Between the copper winding of a servo motor and its steel stator there has to be a barrier, one for each slot. The slots are 58.8 mm long and run from 26.2 to 37.1 mm from the shaft axis, between parallel-sided teeth 6.5 mm wide and 30° apart. Their mouths are 2.4 mm wide, and the corners at the teeth have 0.5 mm radii. The winding works from a 680 V link and needs 3 mm of creepage to the steel at both ends, where 3.1 mm of height is free under the rings that carry the end turns. Wire is pulled tight against the barrier, and the winding may reach 140 °C. Every tenth of a millimetre taken here is lost to copper. We use 120,000 a year.

A strip of PPSU film does this in 0.25 mm and keeps its shape at 140 °C. It is cut on a steel-rule die and folded hot over a form, so it goes into the slot already shaped.

The fold follows the slot wall with 0.02 mm of play, from one edge of the mouth under the tooth tip, down the tooth, across the floor and back up to the other edge. Only the mouth stays open, for winding.

The strip is 64.8 mm long. That is the 58.8 mm slot plus 3 mm at each end, which gives the creepage and stays 0.1 mm under the end rings.

The part in CadQuery (millimetres):

```python
"""Slot liner. Folded film that lines a slot and stands proud of both ends of the teeth."""

import math
import cadquery as cq

STACK = 64
END_PLATE = 2.6  # one at each end of the stack, faced after welding so that the stack is 64 within 0.05
ACTIVE = STACK - 2 * END_PLATE
TEETH = 12
TOOTH = 6.5
SLOT_MOUTH = 2.4
SLOT_IN, SLOT_OUT, SLOT_R, SLOT_FLOOR_R = 26.2, 37.1, 0.5, 32
LINER, LINER_PLAY, LINER_PROUD = 0.25, 0.02, 3


def polar(r, angle):
    return r * math.cos(math.radians(angle)), r * math.sin(math.radians(angle))


def turned(point, angle):
    """A point (x, y, ...) turned about the z axis."""
    c, s = polar(1, angle)
    return (point[0] * c - point[1] * s, point[0] * s + point[1] * c, *point[2:])


def lean(depth, angle):
    return depth * math.tan(math.radians(angle))


def mirrored(corners):
    """Corners mirrored in the x axis, in the order in which an outline comes back through them."""
    return [(c[0], -c[1], *c[2:]) for c in reversed(corners)]


def slot_corners(play=0):
    """The wall of the slot about the x axis, from one tooth tip round to the next, or a line that runs `play` inside it."""
    half, inner, outer, flank = 180 / TEETH, SLOT_IN + play, SLOT_OUT - play, TOOTH / 2 + play
    tip, root = lean(inner, half) - SLOT_MOUTH / 2 / math.cos(math.radians(half)), math.sqrt(outer**2 - flank**2)
    side = [turned(corner, -half) for corner in ((inner, tip), (inner, flank, SLOT_R), (root, flank, SLOT_R))]
    return [*side, (outer**2 / side[-1][0], 0, SLOT_FLOOR_R), *mirrored(side)]


def rounded(corners, inset=0):
    """Points of the line through rounded corners, `inset` to its left: its start, three on each arc, its end."""
    points = [cq.Vector(c[0], c[1], 0) for c in corners]
    normals = [(b - a).normalized().cross(cq.Vector(0, 0, 1)) for a, b in zip(points, points[1:])]
    line = [points[0] - normals[0] * inset]
    for point, corner, n1, n2 in zip(points[1:-1], corners[1:-1], normals, normals[1:]):
        radius = corner[2]
        centre = point - (n1 + n2) * (radius / (1 + n1.dot(n2)))
        line += [centre + n.normalized() * (radius - inset) for n in (n1, n1 + n2, n2)]
    line.append(points[-1] - normals[-1] * inset)
    return [(p.x, p.y) for p in line]


def follow(sketch, line):
    """Draws on from the first point of a rounded line to its last."""
    for i in range(1, len(line) - 1, 3):
        sketch = sketch.lineTo(*line[i]).threePointArc(line[i + 1], line[i + 2])
    return sketch.lineTo(*line[-1])


wall = slot_corners(LINER_PLAY)
outside = rounded(wall)
inside = rounded(wall, LINER)[::-1]

profile = cq.Workplane("XY").workplane(offset=-LINER_PROUD).moveTo(*outside[0])
profile = follow(profile, outside).lineTo(*inside[0])
liner = follow(profile, inside).close().extrude(ACTIVE + 2 * LINER_PROUD)

result = liner
```
